- Carries cables along the rear wall of a saw's base, over the power unit.
- Datum: the rear wall's inner face and the undersides of two deck ribs. The ribs are 30 mm wide, with centres 372 apart, and begin 40 from the wall. Each has an M6 hole in its underside, 86 from the wall and 14 deep.
- Cables arrive from the right through a hole 44 from the wall and 23 below the ribs. They leave to the left at 49 and 119 from the wall, 9 below; only the coolant pump's cable, of 9, leaves at 196, 12 below.
- Power cables (a bundle of 24) and signal cables (20) must lie apart. The oil motor's cable, of 9, branches off toward the front. Two oil hoses of 13 pass underneath and need a hold.
- The oil motor's end is 75 from the wall, its top 18 below the ribs.
- A valve block 180 high must come out for service through the rear window, which reaches from 14 above to 172 below the ribs' undersides.
- Oil mist; no cut edge may chafe a cable.
- Quantity: 300 a year.

Between wall and motor there are 75 mm. The tray is 67 wide, which leaves 3 at the wall and 5 at the motor. It is laser-cut and folded from 1.5 mm galvanised sheet, which needs no paint against the oil mist.

The front side rises 56 to the ribs and turns outward in a 28 flange, which passes above the motor. Only two M6 screws hold it there. The tray hangs across the service window, and has to come off before the valve block can leave. The cables cross the block's way too: their ties are cut, and they are disconnected at one end and drawn back.

The floor is 422 long, and both ends are turned down by 10, so the cables run over a bend and not over a cut edge. The rear edge is turned up by 20.

The front side's two upright ends are cut edges too. The oil motor's cable passes round the right one to reach its ties, and bears on it when drawn tight; the power cables bend toward the left one as they leave. So both ends get a push-on, oil-resistant edge trim for 1.5 sheet, 50 long, which covers them from bend to bend. It is 6.5 wide and stands out 2.5 on each side, which leaves 2.5 of the 5 at the motor.

Ties go through pairs of slots. Two rows, 30 apart, keep power and signals separate, with a tie every 115. Two pairs in the front side hold the oil motor's cable, and one more in the floor holds the hoses below.

CAD program (FreeCAD, mm):

```python
"""Cable tray. Hangs from the deck ribs, and carries the cables along the rear wall; its floor is turned down where they leave it.

Drawn in the saw's own axes: x to the right, y to the front, z up. The rear wall's inner face is at y = -384, the ribs' undersides are at z = 408.
"""

import FreeCAD as App
import Part
from FreeCAD import Vector

X, Y, Z = Vector(1, 0, 0), Vector(0, 1, 0), Vector(0, 0, 1)


def about(size, middle=0):
    """The two ends of a size that is centred on middle."""
    return middle - size / 2, middle + size / 2


CLEAR = {4: 4.5, 5: 5.5, 6: 6.6, 8: 9, 10: 11, 12: 13.5, 16: 17.5, 20: 21}
DECK = 450
DECK_T = 12
DECK_RIB = 30
CABLE_TRAY_X, CABLE_TRAY_Y, CABLE_TRAY_Z = (-39, 371), (-381, -314), 352
TRAY_T = 1.5
BED_PAD_X = (-20, 352)
CABLE_TRAY_HOLES = [Vector(x, CABLE_TRAY_Y[1] + 16, DECK - DECK_T - DECK_RIB - TRAY_T) for x in BED_PAD_X]
TRAY_PITCH = 115
TRAY_LANES = {"signal": -363, "power": -333}
TRAY_TIE_X, TRAY_LIP, TRAY_LIP_REACH = 325, 10, 6
TIE_SLOT = (5, 5)
TIE_SLOT_GAP = 20
TIE_SLOTS = {  # where the tie goes through two slots in the piece itself
    **{f"{lane} tray {k + 1}": (Vector(TRAY_TIE_X - k * TRAY_PITCH, y, CABLE_TRAY_Z + TRAY_T), Z) for lane, y in TRAY_LANES.items() for k in range(4)},
    **{f"tray wall {k + 1}": (Vector(TRAY_TIE_X - 20 - k * TRAY_PITCH, CABLE_TRAY_Y[1], CABLE_TRAY_Z + 22), Y) for k in range(2)},
    "under tray": (Vector(45, TRAY_LANES["power"], CABLE_TRAY_Z + TRAY_T), Z),
}


def prism(corners, run):
    """An outline extruded along run. Each corner is a point and its radius; the rounded ones are square."""
    bends = []
    for k, (p, radius) in enumerate(corners):
        u = (corners[k - 1][0] - p).normalize() * radius
        v = (corners[(k + 1) % len(corners)][0] - p).normalize() * radius
        bends.append((p + u, p + (u + v) * (1 - 0.5 ** 0.5), p + v))
    edges = []
    for k, (start, middle, end) in enumerate(bends):
        if corners[k][1]:
            edges.append(Part.Arc(start, middle, end).toShape())
        edges.append(Part.LineSegment(end, bends[(k + 1) % len(bends)][0]).toShape())
    return Part.Face(Part.Wire(edges)).extrude(run)


def folded(path, t, run):
    """A folded sheet on the left of the path, as seen with run towards you, with an inside radius of one thickness."""
    way = Vector(run).normalize()
    legs = [(b - a).normalize() for a, b in zip(path, path[1:])]
    face = [(path[0], 0)]
    back = [(path[0] + way.cross(legs[0]) * t, 0)]
    for corner, a, b in zip(path[1:], legs, legs[1:]):
        left_turn = a.cross(b).dot(way) > 0
        face.append((corner, 2 * t if left_turn else t))
        back.append((corner + way.cross(a + b) * t, t if left_turn else 2 * t))
    face.append((path[-1], 0))
    back.append((path[-1] + way.cross(legs[-1]) * t, 0))
    return prism(face + back[::-1], run)


def slot(width, length, depth):
    """A slot along x, length between its centres, that goes down from the origin."""
    r, (a, b) = width / 2, about(length)
    outline = Part.Wire([
        Part.LineSegment(Vector(a, -r, 0), Vector(b, -r, 0)).toShape(),
        Part.Arc(Vector(b, -r, 0), Vector(b + r, 0, 0), Vector(b, r, 0)).toShape(),
        Part.LineSegment(Vector(b, r, 0), Vector(a, r, 0)).toShape(),
        Part.Arc(Vector(a, r, 0), Vector(a - r, 0, 0), Vector(a, -r, 0)).toShape(),
    ])
    return Part.Face(outline).extrude(Vector(0, 0, -depth))


def tie_slots(depth, gap=TIE_SLOT_GAP):
    """Two slots for each cable tie that goes through the piece."""
    pieces = []
    for point, way in TIE_SLOTS.values():
        place = App.Placement(point, App.Rotation(Z, way))
        for y in about(gap):
            piece = slot(*TIE_SLOT, depth)
            pieces.append(piece.transformed((place * App.Placement(Vector(0, y, 0), App.Rotation())).toMatrix()))
    return pieces


(rear, front), top, floor = CABLE_TRAY_Y, CABLE_TRAY_HOLES[0].z, CABLE_TRAY_Z + TRAY_T
left, right = CABLE_TRAY_X[0] - TRAY_LIP_REACH, CABLE_TRAY_X[1] + TRAY_LIP_REACH

# Push-on edge trim, 50 long and 6.5 wide, goes on the front side's two upright ends
tray = folded(
    [Vector(CABLE_TRAY_X[0], y, z) for y, z in [(rear, CABLE_TRAY_Z + 20), (rear, CABLE_TRAY_Z), (front, CABLE_TRAY_Z), (front, top), (front + 28, top)]],
    TRAY_T, X * (CABLE_TRAY_X[1] - CABLE_TRAY_X[0]))
lips = folded(
    [Vector(x, rear + 5, z) for x, z in [(left, floor - TRAY_LIP), (left, floor), (right, floor), (right, floor - TRAY_LIP)]],
    TRAY_T, Y * (front - rear - 10))
holes = [Part.makeCylinder(CLEAR[6] / 2, TRAY_T, p) for p in CABLE_TRAY_HOLES]

result = tray.fuse(lips).removeSplitter().cut(holes + tie_slots(TRAY_T))
Part.show(result)
```
